- Holds the fixed end of a return spring in a breaker pole, and keeps it at a set distance from the rocker which that spring turns. One plate stands on each side.
- Datum: the upper cross rod's axis, and the plate's face towards the pole's middle.
- An 8 mm rod ends against that face at the datum, and another, the rocker's axle, 8.7 mm behind and 19.1 mm below. M5 screws run through into both rods and clamp 9.5 mm sleeves on the far side.
- The spring's post has an M5 stud, 3.5 mm ahead and 15.5 mm above.
- The spring pulls with about 65 N when the contacts are closed, backwards and down, 10 mm inside the face.
- The rocker's own plate swings 0.5 mm inside the face, and its tube ends 0.3 mm inside. The M5 nut on its spring post crosses the anchor plate's plane; at rest it is 25.8 mm behind and 0.2 mm below, and it moves back and down from there. A 12 mm roller crosses the plate's plane; at rest it is 26.8 mm behind and 33.8 mm below, and it moves down from there.
- Indoor, open gear. 3,000 a year.

Three axes have to keep their distances, and all three meet the same flat face. A flat plate with three holes is enough: 3 mm structural steel, laser-cut and blackened, with no bends that could foul the rocker 0.3 mm away.

All holes are 5.5 mm, for M5. The two rods clamp the plate at points 21 mm apart, so the spring can't swing it round.

The spring pulls 11.5 mm from the middle of the plate's thickness and so tries to bend it. The narrowest section is at the post's hole, where 7.9 mm of width remains. Even if the whole moment crossed there, 65 × 11.5 / 11.8 mm³ = 63 MPa, far below the steel's 355 MPa yield.

The outline follows the holes: 49 mm high, narrow at the post and about 29 mm wide at the foot, where the axle sits further back. Its corners are rounded to 5 mm, and the lower rear one stays about 5 mm clear of the roller at rest.

CAD program (CadQuery, mm):

```python
"""Anchor plate, drawn in the pole's coordinates: y runs backwards and z up.

The datum, the upper cross rod's axis, is at ROD_AT and not at the origin.
The face towards the pole's middle is x = 0 on the right-hand plate.
"""

from math import cos, radians, sin
import cadquery as cq

M5_CLEAR = 5.5
PLATE_T = 3
PIVOT = (109, 87)
STROKE = 20
ROD_AT = (179, 156)
ANCHOR_AT = (175.5, 171.5)
ANCHOR_PLATE = [(169, 177), (169, 128), (201, 128), (180, 177)]
CORNER_R = 5
ROCKER_ON_CARRIER = (91, 20)


def turned(point, angle, origin=(0, 0)):
    """A point of a frame that stands at origin, turned by angle."""
    c, s = cos(radians(angle)), sin(radians(angle))
    return (origin[0] + point[0] * c - point[1] * s, origin[1] + point[0] * s + point[1] * c)


def on_carrier(point):
    return turned(point, STROKE, PIVOT)


ROCKER = on_carrier(ROCKER_ON_CARRIER)

holes = [ANCHOR_AT, ROD_AT, ROCKER]
thickness = PLATE_T

result = (
    cq.Workplane("YZ")
    .polyline(ANCHOR_PLATE)
    .close()
    .extrude(thickness)
    .edges("|X")
    .fillet(CORNER_R)
    .faces(">X")
    .workplane(origin=(0, 0, 0))
    .pushPoints(holes)
    .hole(M5_CLEAR)
)
```
